This shell holds the wearer's right calf to the bar that runs down the outside of a powered exoskeleton's shank, and passes on about 500 N fore and aft. Depths are below the knee axis, distances inward from the knee joint's middle plane: the bar's inner face lies at 28, 37 and 48 mm at depths of 185, 258 and 326 mm, leaning in by 8.8° at the lower two, with M5 screws 17 mm either side of its middle at each. The leg with its padding is about 133 mm across at 230 mm and 110 mm at 300 mm, centred 110 mm in; it is laid in from the front. A separate shin shell meets this one 44° forward of straight outward and 8° behind straight inward, seen from a point 104 mm in and level with the bar's middle, with a draw latch over each seam at 114 mm. Behind the knee, thigh parts come within 31° of the shank at full bend; three a year.

A calf curves both ways and narrows toward the ankle, so bent sheet won't follow it, and a mould for three shells a year would never pay. I print it in PA12, lofted through oval sections round the leg.

The wall follows the load: 8 mm behind the calf, 7 mm beside the bar, 3 mm on the inner side. Three flats grow out of the outside to meet the bar, the lower two at its slope. They add the depth for 9 mm blind holes with M5 inserts. The leg's middle is about 73 mm from the bar, so 500 N twists the shell with 36 N·m. Two rows of three inserts, 34 mm apart, share that at about 360 N each.

It runs from 100 to 364 mm below the knee. Behind, the top edge swings down in a curve inside the 31° line, to about 134 mm on the leg's side and 144 mm on the outside, so a fully bent knee doesn't trap it. A straight cut along that line would slant through the 8 mm wall and leave a bare, sharp edge of about 20° against the back of the calf. So this edge is rounded to a 1.5 mm radius, and so are the rest of the top and bottom edges on the leg's side. Raised flats across both seams, with pilot holes, carry the latches.

The model, in CadQuery:

```python
"""Calf shell right."""

import math
import cadquery as cq

LINK_T = 15.88
STRUT_T = 12.7
PULLEY_T = 15
STACK = PULLEY_T + LINK_T
WALL, OUTER_WALL, CALF_WALL = 3, 7, 8  # shank shells: in general, beside the strut, behind the calf
KNEE_WEDGE = (26, 31)
INSERT_HOLE = 13
STRUT_BENDS = (200, 345)
ANKLE_X, ANKLE_HALF = -104, 53.5  # middle of the shank; from there out to the strut's inner face at the ankle
STRUT_X = -STACK / 2 - STRUT_T  # its inner face at the top
STRUT_STEP = STRUT_X - (ANKLE_X + ANKLE_HALF)
STRUT_SLOPE = math.degrees(math.atan2(STRUT_STEP, STRUT_BENDS[1] - STRUT_BENDS[0]))
CALF_PADS, CALF_PAD, CALF_SCREW_Y = (185, 258, 326), (24, 52, 14), 17  # depths and size of the flats that bear on the strut
SHANK_ROWS = [(90, -32, -181, -68, 75), (165, -32, -186, -66, 88), (230, -37, -180, -61, 83), (300, -48, -167, -55, 67), (375, -56, -153, -49, 54)]
SHANK_ROOM = [(depth, outer - OUTER_WALL, inner + WALL, front + WALL, rear - CALF_WALL) for depth, outer, inner, front, rear in SHANK_ROWS]
SHANK_SHELL, SEAMS = (100, 364), (-44, -188)  # top and bottom; directions of the seams round the shank
TOP_SWEEP, EDGE_ROUND = (30, 150), 1.5  # behind, the top edge swings down from that y toward that depth; radius of the edges on the leg's side
LATCH_DEPTH, LATCH_PAD, LATCH_SCREWS, PILOT = 114, (62, 20, 6), (-27, -21), 2.3


def polar(radius, angle):
    return radius * math.cos(math.radians(angle)), radius * math.sin(math.radians(angle))


def sleeve(rows):
    """The limb's form, lofted through oval rows. Its surface closes in front, clear of this shell."""
    wires = []
    for depth, outer, inner, front, rear in rows:
        a, b = (outer - inner) / 2, (rear - front) / 2
        points = [
            cq.Vector((outer + inner) / 2 + polar(a, t)[0], (front + rear) / 2 + polar(b, t)[1], -depth)
            for t in range(-90, 270, 30)
        ]
        wires.append(cq.Wire.assembleEdges([cq.Edge.makeSpline(points, periodic=True)]))
    return cq.Workplane(obj=cq.Solid.makeLoft(wires))


def shank_side():
    """The shell's outline from the side: behind, its top edge stays inside the line that the thigh reaches at full bend."""
    (top, bottom), (start, end), lean = SHANK_SHELL, TOP_SWEEP, math.tan(math.radians(KNEE_WEDGE[1]))
    return (
        cq.Workplane("YZ")
        .moveTo(start, -top)
        .bezier([(top * lean, -top), (end * lean, -end)], includeCurrent=True)
        .lineTo(bottom * lean, -bottom)
        .lineTo(-200, -bottom)
        .lineTo(-200, -top)
        .close()
        .extrude(300, both=True)
    )


def on_strut(depth):
    """A place on the strut's inner face, its z outward."""
    slope = STRUT_SLOPE if STRUT_BENDS[0] < depth < STRUT_BENDS[1] else 0
    run = min(max(depth, STRUT_BENDS[0]), STRUT_BENDS[1]) - STRUT_BENDS[0]
    x = STRUT_X - run * math.tan(math.radians(STRUT_SLOPE))
    return cq.Plane(cq.Location((x, 0, -depth), (0, 90 + slope, 0)))


def on_shank(form, depth, angle):
    """A place on the shank shell's skin, in that direction from the shank's middle: z points out, x along the girth."""
    middle, out = cq.Vector(ANKLE_X, 0, -depth), cq.Vector(*polar(1, angle))
    ray = cq.Edge.makeLine(middle, middle + out * 200).intersect(form.val())
    point = max((vertex.Center() for vertex in ray.Vertices()), key=lambda p: p.dot(out))
    normal = form.faces("%BSPLINE").val().normalAt(point)
    if normal.dot(out) < 0:
        normal = normal * -1
    return cq.Location(cq.Plane(point, cq.Vector(0, 0, 1).cross(normal), normal))


def latch_pads(form):
    """A flat across each seam; x points from the calf shell to the shin shell."""
    return [
        cq.Plane(on_shank(form, LATCH_DEPTH, angle) * cq.Location((0, 0, LATCH_PAD[2]), (0, 0, turn)))
        for angle, turn in zip(SEAMS, (180, 0))
    ]


def shank_shell():
    turns = (SEAMS[0], 20, 100, SEAMS[1] + 360)
    sector = (
        cq.Workplane("XY", origin=(ANKLE_X, 0, 0))
        .polyline([(0, 0), *(polar(200, a) for a in turns)])
        .close()
        .extrude(-SHANK_ROWS[-1][0])
        .intersect(shank_side())
    )

    shell = sleeve(SHANK_ROWS)
    pads = latch_pads(shell)
    for pad in pads:
        shell = shell.union(cq.Workplane(pad).rect(LATCH_PAD[0], LATCH_PAD[1]).extrude(-16))
    shell = shell.intersect(sector)

    for depth in CALF_PADS:
        shell = shell.union(cq.Workplane(on_strut(depth)).rect(CALF_PAD[0], CALF_PAD[1]).extrude(-CALF_PAD[2]))
    for depth in CALF_PADS:
        shell = shell.cut(
            cq.Workplane(on_strut(depth))
            .pushPoints([(0, -CALF_SCREW_Y), (0, CALF_SCREW_Y)])
            .circle(6 / 2)
            .extrude(-(INSERT_HOLE - 4))
        )
    shell = shell.cut(sleeve(SHANK_ROOM))

    inside = min(shell.faces("%BSPLINE").vals(), key=lambda face: face.BoundingBox().ymax)
    edges = [edge for edge in inside.Edges() if edge.BoundingBox().zlen < 100]  # top and bottom, not the long seams
    shell = shell.newObject(edges).fillet(EDGE_ROUND)

    for pad in pads:
        shell = shell.cut(
            cq.Workplane(pad).pushPoints([(x, 0) for x in LATCH_SCREWS]).circle(PILOT / 2).extrude(-16)
        )
    return shell


result = shank_shell().mirror("YZ")
```
